One small ring has to do two jobs in a robot car kit, so that pupils can't pick the wrong one. Six per car, 300,000 a year, very cheap.

Job one, four times: it stands between a circuit board and a plastic bearing block, round a 2.2 mm screw. From the floor of the block's seat to the board is 2.5 mm. The seat is 3.76 mm in diameter and 0.8 mm deep, and the ring should stay in it when the block is turned over. The worst push through it is 103 N.

Job two, twice: it rides loose on a 2 mm axle, in a 2.9 mm gap between a steel collar 3.2 mm in diameter and a bearing block. It has to pass over a knurl of 2.08 mm on the way there. Thrust is only a few newtons.

Both jobs fit a plain ring 2.5 mm long, 3.8 mm outside and 2.3 mm inside. The length fills the space under the board exactly and leaves 0.4 mm free on the axle. The bore clears the screw by 0.1 mm and the knurl by 0.22 mm. The outside is 0.04 mm larger than the seat, a light press that keeps the ring in its block.

PP is cheap and soft enough for that press. Outside the bore's chamfer the end face is 6.0 mm², so 103 N gives 17 MPa, below PP's yield of about 30 MPa.

The ring is injection moulded and the same both ways up. The mould parts at mid-length and the gate is there too, so neither flash nor gate mark enters the 0.8 mm seat. Both mouths of the bore have 0.15 mm chamfers.

The part in CadQuery (millimetres):

```python
"""Spacer."""

import cadquery as cq

LEAD_IN = 0.3
SPACER_D = 3.8
SPACER_BORE_D = 2.3
SPACER_L = 2.5

spacer = (
    cq.Workplane("XY")
    .circle(SPACER_D / 2)
    .circle(SPACER_BORE_D / 2)
    .extrude(SPACER_L)
    .edges("%CIRCLE")
    .edges(cq.selectors.RadiusNthSelector(0))
    .chamfer(LEAD_IN / 2)
)

result = spacer
```
